The plate centres a NEMA 23 stepper motor on the axis of a pump's valve. The motor has a 56.4 mm square flange, a 38.1 mm pilot 1.6 mm high, 4.5 mm holes on a 47.14 mm square, and four M3 threads in its face on 47 x 30 mm. Posts support only three of the flange's corners, since a circuit board passes the fourth; each post ends in a 5.97 mm spigot, 1.8 mm long, on the line of the motor's hole. The motor weighs 0.49 kg and turns the valve with up to 0.5 N m. One goes into each of 1,200 pumps a year.

The motor's own 4.5 mm holes are too loose to centre it, so its pilot has to do that. The plate brings pilot and posts together: a 38.13 mm bore for the motor, and three 6 mm seats on the corners of the 47.14 mm square.

Its thickness follows from these neighbours. At 2 mm it is deeper than both the 1.6 mm pilot and the 1.8 mm spigots, so neither stands through and the flange lies flat.

The blank is cut from stainless 304 sheet by laser, with stock left in the bore and the seats. These are then finished in one set-up, because their positions relative to each other are the part's whole purpose. The outline follows the motor's flange. Four 3.4 mm holes fix the plate to the motor's M3 threads before the unit goes onto the posts. The fourth corner has a 4.5 mm hole, where a short screw ties plate and flange.

The part in build123d (millimetres):

```python
"""Motor plate. Its bore takes the NEMA 23 pilot, its three seats the posts."""

from build123d import *

CLEAR = {2: 2.4, 2.5: 2.9, 3: 3.4, 4: 4.5}  # ISO 273 medium
PILOT_PLAY = 0.03  # of a turned pilot in its reamed or bored seat
MOTOR_SIDE = 56.4
MOTOR_CORNER_R = 4.5
MOTOR_HOLES = 47.14
MOTOR_PILOT_D = 38.1
VALVE_Z = 215
POST_SPIGOT = (6, 1.8)
MOTOR_PLATE_T, PLATE_SCREWS, PLATE_BORE = 2, (47, 30), MOTOR_PILOT_D + PILOT_PLAY
POSTS = [(sx * MOTOR_HOLES / 2, VALVE_Z + sz * MOTOR_HOLES / 2) for sx, sz in ((1, 1), (-1, 1), (-1, -1))]
FREE_CORNER = (MOTOR_HOLES / 2, VALVE_Z - MOTOR_HOLES / 2)  # the board passes here in place of a post
PLATE_SEATS = [(x, z - VALVE_Z) for x, z in POSTS]
PLATE_HOLES = [(sx * PLATE_SCREWS[0] / 2, sy * PLATE_SCREWS[1] / 2) for sx in (-1, 1) for sy in (-1, 1)]
UP = (0, 0, 1)


def motor_plate_outline(stock=0.0):
    """stock: what the blank keeps on the diameter of each seat."""
    with BuildSketch() as outline:
        RectangleRounded(MOTOR_SIDE, MOTOR_SIDE, MOTOR_CORNER_R)
        Circle((PLATE_BORE - stock) / 2, mode=Mode.SUBTRACT)
        with Locations(PLATE_SEATS):
            Circle((POST_SPIGOT[0] - stock) / 2, mode=Mode.SUBTRACT)
        with Locations((FREE_CORNER[0], FREE_CORNER[1] - VALVE_Z)):
            Circle(CLEAR[4] / 2, mode=Mode.SUBTRACT)
        with Locations(PLATE_HOLES):
            Circle(CLEAR[3] / 2, mode=Mode.SUBTRACT)
    return outline.sketch


with BuildPart() as plate:
    extrude(motor_plate_outline(), MOTOR_PLATE_T, dir=UP)

result = plate.part
```
